Design the turning member of a three-way DN65 valve, 500 a year. It joins the port at 0° to the one at 225°, and after turning 135° anticlockwise to the one at 135°. The passage must stay Ø65.

Heights are in mm from the centre. Three spring-loaded PTFE seats bear on a Ø110 sphere, on lands from Ø70 to Ø76. Below are a thrust washer with its top at −41 and a Ø25 bush from −55 to −43. Above is a Ø55 bush from 51 to 71, with an open seam. The stem's tang comes down to 44.5: 13.9 thick, Ø30 across its round ends, lying along 0° and 0.5 off centre toward 90°. It must enter one way only.

If the part sticks, the tang applies 425 N m. At 16 bar the idle port draws it sideways with 7.3 kN. Liquid trapped around it must escape into the passage. Water, oils and mild chemicals, −10 to 130 °C.

The passage turns through a bend, which a drill can't follow, so the blank is investment cast with a core of radius 90. I use 316 because pits in the polished sphere would cut the PTFE seats.

With the mouths rounded to R1.5, so that they don't shave the seats, about 7° of solid sphere is left beyond the idle seat's land. The flats at +45 and −41 stay clear of the lands, which reach 38 up and down.

Two journals take the side load off the seats. The lower one carries 7.3 × 60 / 108 = 4.1 kN, or 16 MPa over 25 × 10 mm.

The tang's slot is 14 × 35 and shares its 0.5 offset. The Ø55 journal leaves 10 of metal beyond each end of it, and its R4.5 corners begin about where the tang's flats end. A Ø3 hole runs from the passage into the slot. Trapped liquid reaches it through the upper bush's seam.

The part in CadQuery (millimetres):

```python
"""Ball. Both mouths are rounded, so that they ride up the seats without shaving them."""

import math
import cadquery as cq

TRAVEL = 135
PORTS = (0, TRAVEL, -TRAVEL)
DN = 65
LEAD_IN = 1
BALL_D, BALL_UNDER, BALL_TOP, PASSAGE_R, MOUTH_R = 110, -41, 45, 90, 1.5
VENT_D, VENT_X = 3, 9  # keeps the cavity at the line's pressure, so that trapped liquid can expand
FOOT_D = 25
FOOT_END = -54
HEAD_D = 55
HEAD_END = 70
TANG_W, TANG_Z, TANG_SLOT_L, TANG_SLOT_R, BUSH_PLAY = 14, 44, 35, 4.5, 0.05
TANG_OFFSET = 0.5


def polar(r, angle):
    return r * math.cos(math.radians(angle)), r * math.sin(math.radians(angle))


def ball_passage():
    reach = BALL_D / 2 + 10
    bend = PASSAGE_R / math.tan(math.radians(TRAVEL / 2))  # from the centre to where the bend begins
    way = (
        cq.Workplane("XY")
        .moveTo(*polar(reach, PORTS[0]))
        .lineTo(*polar(bend, PORTS[0]))
        .tangentArcPoint(polar(bend, PORTS[2]), relative=False)
        .lineTo(*polar(reach, PORTS[2]))
    )
    return cq.Workplane("YZ", origin=(reach, 0, 0)).circle(DN / 2).sweep(way)


foot_r = (FOOT_D - BUSH_PLAY) / 2
head_r = (HEAD_D - BUSH_PLAY) / 2
under_r = math.sqrt((BALL_D / 2) ** 2 - BALL_UNDER**2)
top_r = math.sqrt((BALL_D / 2) ** 2 - BALL_TOP**2)

# ball, foot and head in one turned profile
ball = (
    cq.Workplane("YZ")
    .moveTo(0, FOOT_END)
    .lineTo(foot_r - LEAD_IN, FOOT_END)
    .lineTo(foot_r, FOOT_END + LEAD_IN)
    .lineTo(foot_r, BALL_UNDER)
    .lineTo(under_r, BALL_UNDER)
    .threePointArc((BALL_D / 2, 0), (top_r, BALL_TOP))
    .lineTo(head_r, BALL_TOP)
    .lineTo(head_r, HEAD_END - LEAD_IN)
    .lineTo(head_r - LEAD_IN, HEAD_END)
    .lineTo(0, HEAD_END)
    .close()
    .revolve(360, (0, 0, 0), (0, 1, 0))
)

# passage, with its two mouths rounded
ball = ball.cut(ball_passage())
ball = (
    ball.faces("%SPHERE")
    .edges()
    .filter(lambda e: BALL_UNDER + 1 < e.startPoint().z < BALL_TOP - 1)
    .fillet(MOUTH_R)
)

# slot for the tang
slot = (
    cq.Workplane("XY", origin=(0, TANG_OFFSET, TANG_Z))
    .box(TANG_SLOT_L, TANG_W, HEAD_END - TANG_Z, centered=(True, True, False))
    .edges("|Z")
    .fillet(TANG_SLOT_R)
)
vent = cq.Workplane("XY", origin=(VENT_X, TANG_OFFSET, 0)).circle(VENT_D / 2).extrude(TANG_Z)

result = ball.cut(slot).cut(vent)
```
